The legs of a walking exoskeleton telescope to fit each patient. This part locks one telescope and also keys it against turning.

- Outer tube: 28 mm outside, 20 mm bore. A slit 4.2 mm wide runs 22 mm down from its mouth, at the back.
- Inner bar: 20 mm, with a groove on the wearer's side whose floor is 7.7 mm from the axis. An M6 × 12 dog screw must reach it through a 6.2 mm hole in the tube, 8 mm below the mouth.
- Hold 500 N along the bar.
- The thigh cuff's band passes 26.5 mm from the axis on the wearer's side; in front, the knee drive's housing begins 20 mm from the axis; behind, 40 mm is free.
- The therapist works the lock from outside with one key.
- Four per machine, 320 a year.

The collar squeezes the slit tube onto the bar, so nothing marks the bar's surface. It is milled from 7075, with a 28.06 mm bore and a 4.2 mm slit that lines up with the tube's.

It is 16 mm high and centred on the dog screw's hole, so its top is level with the mouth and the tube's slit runs 6 mm further down.

One M6 screw crosses two lugs, 25 mm behind the axis, with its head on the outer side. Pivoting about the far side of the ring, 4 kN of screw force presses each half with about 10 kN. At a friction of 0.1 that holds 2 kN, less what the tube's own stiffness takes.

The ring's radius of 19 mm would give the dog screw only 5 mm of thread. A boss reaches out to 21 mm. The screw sinks 1 mm into it and gets 6, and the boss still stays 5.5 mm clear of the band.

The part in build123d (millimetres):

```python
"""Clamp collar."""

import math
from build123d import *

X, Y, Z = Vector(1, 0, 0), Vector(0, 1, 0), Vector(0, 0, 1)
SLEEVE_D = 28
COLLAR_H = 16
COLLAR_SCREW_X = -25
COLLAR_LUG = 11
SLIT = 4.2
CLEAR = {2.5: 2.9, 3: 3.4, 4: 4.5, 5: 5.5, 6: 6.6, 8: 9}


def at(point, normal=Z, x_dir=None):
    """A place whose z points along normal."""
    normal = Vector(normal)
    return Plane(Vector(point), x_dir or (Y if abs(normal.X) > 0.99 else X if abs(normal.X) < 1e-6 else Z), normal).location


def on_side(y, points):
    """Places on a side face, looking away from the middle plane."""
    return [at((x, y, z), Y * math.copysign(1, y)) for x, z in points]


def corner(before, point, after, radius):
    """Start, middle and end of the arc that rounds a corner."""
    a, b = (before - point).normalized(), (after - point).normalized()
    half = math.acos(a.dot(b)) / 2
    reach = radius / math.tan(half)
    return point + a * reach, point + (a + b).normalized() * (radius / math.sin(half) - radius), point + b * reach


def outline(points):
    """A face from corners (x, y) or (x, y, radius)."""
    spots = [Vector(*p[:2]) for p in points]
    arcs = [corner(spots[k - 1], s, spots[(k + 1) % len(spots)], p[2]) if p[2:] and p[2] else (s,) for k, (s, p) in enumerate(zip(spots, points))]
    edges = []
    for arc, following in zip(arcs, arcs[1:] + arcs[:1]):
        if len(arc) == 3:
            edges.append(Edge.make_three_point_arc(*arc))
        if (arc[-1] - following[0]).length > 1e-6:
            edges.append(Edge.make_line(arc[-1], following[0]))
    face = Face(Wire(edges))
    return face if face.normal_at().Z > 0 else -face


def both_sides(points):
    """Half an outline and its mirror image across x = 0."""
    return [*points, *[(-p[0], *p[1:]) for p in reversed(points)]]


def inside_corners(sketch):
    """The sharp corners of a sketch that a cutter has to leave round."""
    found = []
    for face in sketch.faces():
        for vertex in face.vertices():
            spot = Vector(vertex)
            ways = [e.tangent_at(t) * (1 - 2 * t) for e in face.edges() for t in (0, 1) if (e.position_at(t) - spot).length < 1e-5]
            if (between := ways[0] + ways[1]).length > 0.05 and not face.is_inside(spot + between.normalized() * 0.05):
                found.append(vertex)
    return found


def spun(profile):
    """A solid of revolution about z from corners (r, z) or (r, z, radius)."""
    return Solid.revolve(Plane.XZ * outline(profile), 360, Axis.Z)


def cut_holes(places, profile):
    tool = spun([(0, profile[0][1]), *profile])
    add([place * tool for place in places], mode=Mode.SUBTRACT)


def drilled(places, d, depth, lead=0.0, point=False):
    """Holes down from each place, with a 45 degree lead-in or countersink, and a flat end or the drill's point."""
    mouth = [(d / 2 + lead, 0), (d / 2, -lead)] if lead else [(d / 2, 0)]
    cut_holes(places, [*mouth, (d / 2, -depth), (0, -depth - 0.3 * d * point)])


with BuildPart() as collar:
    with BuildSketch() as plan:
        Circle(19)
        add(outline([(0, -COLLAR_LUG), (0, COLLAR_LUG), (COLLAR_SCREW_X - 8, COLLAR_LUG, 2), (COLLAR_SCREW_X - 8, -COLLAR_LUG, 2)]))
        add(outline(both_sides([(14, 10), (6, 21, 3)])))
        fillet(inside_corners(plan.sketch_local), 4.2)
        Circle(SLEEVE_D / 2 + 0.03, mode=Mode.SUBTRACT)
        Rectangle(40, SLIT, align=(Align.MAX, Align.CENTER), mode=Mode.SUBTRACT)
    extrude(amount=COLLAR_H / 2, both=True)
    drilled(on_side(-COLLAR_LUG, [(COLLAR_SCREW_X, 0)]), CLEAR[6], COLLAR_LUG)
    drilled(on_side(COLLAR_LUG, [(COLLAR_SCREW_X, 0)]) + on_side(21, [(0, 0)]), 6, COLLAR_LUG)

result = collar.part
```
